Side wall of a robot's head, with a lamp outside and a lid hinged at the top. Two per robot, 2,000 a year; one shape for left and right is wanted.

Datum: x from the face's front, y from the lower edge. The head is 70 deep and 58 high.
- Front and back walls, 2.5 thick, have notches at y 15.4 to 31.6 and from y 42.4 up.
- Floor: tabs 12 x 2.5 at x 16 and 54, y 5.75.
- Lid pivot: a flat tab 3.8 x 2.5, turning about x 7.5, y 58.3. The lid weighs 31 g and reaches 64.5 from the pivot. A rest glued inside this wall, from x 24 back, carries the shut lid and stops the open one against a hand's push, 16.5 behind the pivot.
- Lamp board: M3 screws at x 11, y 31 and at x 24.5, 10.3 above y 31 on one side of the head and 10.3 below it on the other.
- The lamp's lead enters near x 53, y 31. Its plug is 7.6 x 3.8.

One plate can serve both sides if it has the lamp's second hole twice, at y 20.7 and 41.3. The spare hole costs nothing on a laser and saves a kind of part in the kit. Material is 2.5 mm MDF, which fills the depth of the neighbours' notches.

Between the walls the plate is 65 mm long. Two fingers at each end extend it to the full 70 mm, with 0.1 mm of play above and below.

The hinge needs no metal. The lid's flat tab measures 4.55 mm across its corners, so it turns in a 5 mm hole. That hole is centred just above the wall's top edge, so a round lug of 4.5 mm radius carries it, with 2 mm of wall. The lug stays 0.5 mm behind the face. It is thin, but little bears on it. A hand that pushes the open lid's edge against the stops levers on the hinge: 64.5 / 16.5 = 3.9 times the push, so 10 N puts about 20 N on each wall. That presses the tab down on the solid wall below the hole, with about 3 MPa on its 2.5 x 2.5 mm edge, which MDF bears.

The lead's plug passes a slot of 4.5 x 10.5 mm.

CAD program (build123d, mm):

```python
"""Head side. x runs from the face to the back. One plate serves both sides, so the lamp's side hole is there twice."""

from build123d import *

T = 2.5  # MDF sheet
FIT = 0.2  # a slot over its tab
M3_HOLE = 3.2
TAB = 12
FLANGE_T = 2.5
HORN_FACE = 19  # the neck servo's horn, from the underside of the servo's mounting ears
DECK_Z = 105
HEAD_D = 70
HEAD_H = 58
HEAD_Z = 117
INNER_D = HEAD_D - 2 * T
NECK_SERVO_Z = DECK_Z + T + HORN_FACE
FLOOR_TOP = NECK_SERVO_Z - FLANGE_T
FLOOR_TABS = 38
FINGERS = [(15.5, 31.5), (42.5, HEAD_H)]
HINGE_Y = 7.5
HINGE_Z = 58.3
HINGE_LUG = 4.5
HINGE_HOLE = 5
LEAD_SLOT_W = 10.5
LEAD_SLOT_L = 4.5
LAMP_Y, LAMP_Z, LAMP_SLOT_Y = 38, 31, 52.8  # from the face; LAMP_Z from the lower edge
MODULE_END_HOLE, MODULE_SIDE_HOLE = (0, 27), (-10.3, 13.5)
MODULE_HOLES = [MODULE_END_HOLE, MODULE_SIDE_HOLE]
FROM_BELOW = (Align.CENTER, Align.MIN)
SIDES = (1, -1)  # the robot's left, then its right

lamp_holes = sorted({(LAMP_Y - v, LAMP_Z + way * u) for u, v in MODULE_HOLES for way in SIDES})
with BuildPart() as side:
    with BuildSketch():
        with Locations((HEAD_D / 2, 0)):
            Rectangle(INNER_D, HEAD_H, align=FROM_BELOW)
        for low, high in FINGERS:
            with Locations((HEAD_D / 2, low)):
                Rectangle(HEAD_D, high - low, align=FROM_BELOW)
        with Locations((HINGE_Y, HINGE_Z)):
            Circle(HINGE_LUG)
            Circle(HINGE_HOLE / 2, mode=Mode.SUBTRACT)
        with Locations((HEAD_D / 2, FLOOR_TOP - T / 2 - HEAD_Z)), GridLocations(FLOOR_TABS, 0, 2, 1):
            Rectangle(TAB + FIT, T + FIT, mode=Mode.SUBTRACT)
        with Locations(*lamp_holes):
            Circle(M3_HOLE / 2, mode=Mode.SUBTRACT)
        with Locations((LAMP_SLOT_Y, LAMP_Z)):
            Rectangle(LEAD_SLOT_L, LEAD_SLOT_W, mode=Mode.SUBTRACT)
    extrude(amount=T)

result = side.part
```
